- Joins two motor plates, one above and one below, to the end of a drone's arm tube.
- Datum: rotor axis and mid-height of the tube, x outward.
- Tube: 20 wide, 30 high, ending at x 11.5. At x 0 it has a 7.2 mm hole in one side wall and a 4.2 mm hole in the other, and at x -21 an 8.4 mm wire hole through top and bottom.
- The plates' inner faces lie at z ±17. Each has four 2.7 mm holes, at x -22.5, y ±13.5 and x 13.5, y ±15.
- Screw heads 5.7 across and 1.65 high stand on the plates' inner faces, up to 11.7 mm from the axis in x and y.
- Load: 21 N of lift, and 0.3 N m of twist about the rotor axis if one motor stops. Vibration to 133 Hz.
- Leads rise through the wire holes in a soft lining up to 9.2 mm across.
- 600 a year.

The plates close the top and bottom, so the housing only has to be a ring round the tube, 34 high and 36 wide. The tube enters through a 20.3 x 30.3 window in the back wall.

One M4 screw holds it. It passes through a sleeve in a 7.2 mm hole on one side and threads into the other side, where the wall is nearly 8 mm thick. The sleeve presses the tube's far wall against the housing, so the tube isn't squeezed flat.

Inboard of that screw, and above and below it, the ring is hollowed to 31 mm, which leaves 2.5 mm walls. A 2 mm recess, 24.4 wide, clears the motor screws' heads. The wire passage is 9.6 mm to take the lining. Each face has four M2.5 threads, 6 deep.

It is milled from 6061, half of the room from each face, so cutters stay short. The room's inner corners are R3.2 for a 6 mm cutter.

The model, in FreeCAD:

```python
"""Motor housing."""

import FreeCAD as App
import Part
from FreeCAD import Vector

SIDES = (1, -1)
ARM_W = 20
ARM_H = 30
WIRE_HOLE_X = -21
POD_WIRE_D = 9.6
POD_BACK, POD_SHOULDER, POD_TIP, POD_W, POD_H, POD_CORNER = -27, 15.5, 19.5, 36, 34, 5
POD_ROOM = (-23, 15)
POD_BAY = (-18, -5, 31)  # from, to, width
POD_RECESS = (-18, 12, 24.4, 2)  # room for the motor screws' heads: from, to, width, depth
POD_HOLLOW = (POD_BAY[0], 9.5, POD_BAY[2], 11)  # the bay runs on above and below the side screw
POD_PLAY, POD_INNER_R, POD_WINDOW_R, POD_WINDOW_DEPTH = 0.3, 3.2, 1.6, 8
POD_SLEEVE_HOLE = 7.2
POD_SCREWS = [(x, side * y) for x, y in ((-22.5, 13.5), (13.5, 15)) for side in SIDES]
POD_TAP_DEPTH = 6


def pod_body():
    z = -POD_H / 2
    a = Vector(POD_SHOULDER, POD_W / 2, z)
    b = Vector(POD_BACK, POD_W / 2, z)
    c = Vector(POD_BACK, -POD_W / 2, z)
    d = Vector(POD_SHOULDER, -POD_W / 2, z)
    front = Part.Arc(d, Vector(POD_TIP, 0, z), a).toShape()
    outline = Part.Wire([Part.makeLine(a, b), Part.makeLine(b, c), Part.makeLine(c, d), front])
    body = Part.Face(outline).extrude(Vector(0, 0, POD_H))
    for x, radius in ((POD_SHOULDER, 2), (POD_BACK, POD_CORNER)):
        corners = [
            e for e in body.Edges
            if abs(e.CenterOfMass.x - x) < 1e-3
            and abs(e.CenterOfMass.z) < 1e-3
            and abs(abs(e.CenterOfMass.y) - POD_W / 2) < 1e-3
        ]
        body = body.makeFillet(radius, corners)
    return body


def pocket(start, end, wide, bottom, height):
    """A box with rounded upright edges, centred on the X axis."""
    box = Part.makeBox(end - start, wide, height, Vector(start, -wide / 2, bottom))
    upright = [e for e in box.Edges if abs(e.CenterOfMass.z - (bottom + height / 2)) < 1e-3]
    return box.makeFillet(POD_INNER_R, upright)


housing = pod_body()
for start, end, wide in ((*POD_ROOM, ARM_W + POD_PLAY), POD_BAY):
    housing = housing.cut(pocket(start, end, wide, -POD_H / 2, POD_H))
housing = housing.cut(Part.makeCylinder(POD_WIRE_D / 2, POD_H, Vector(WIRE_HOLE_X, 0, -POD_H / 2)))

for side in SIDES:
    for start, end, wide, deep in (POD_RECESS, POD_HOLLOW):
        bottom = POD_H / 2 - deep if side > 0 else -POD_H / 2
        housing = housing.cut(pocket(start, end, wide, bottom, deep))
    for x, y in POD_SCREWS:
        hole = Part.makeCylinder(2.5 / 2, POD_TAP_DEPTH, Vector(x, y, side * POD_H / 2), Vector(0, 0, -side))
        housing = housing.cut(hole)

window = Part.makeBox(
    POD_WINDOW_DEPTH, ARM_W + POD_PLAY, ARM_H + POD_PLAY,
    Vector(POD_BACK, -(ARM_W + POD_PLAY) / 2, -(ARM_H + POD_PLAY) / 2),
)
window = window.makeFillet(
    POD_WINDOW_R,
    [e for e in window.Edges if abs(e.CenterOfMass.x - (POD_BACK + POD_WINDOW_DEPTH / 2)) < 1e-3],
)
housing = housing.cut(window)
housing = housing.cut(Part.makeCylinder(POD_SLEEVE_HOLE / 2, POD_W, Vector(0, 0, 0), Vector(0, -1, 0)))
housing = housing.cut(Part.makeCylinder(4 / 2, POD_W, Vector(0, 0, 0), Vector(0, 1, 0)))  # tapped M4

result = housing.removeSplitter()
Part.show(result)
```
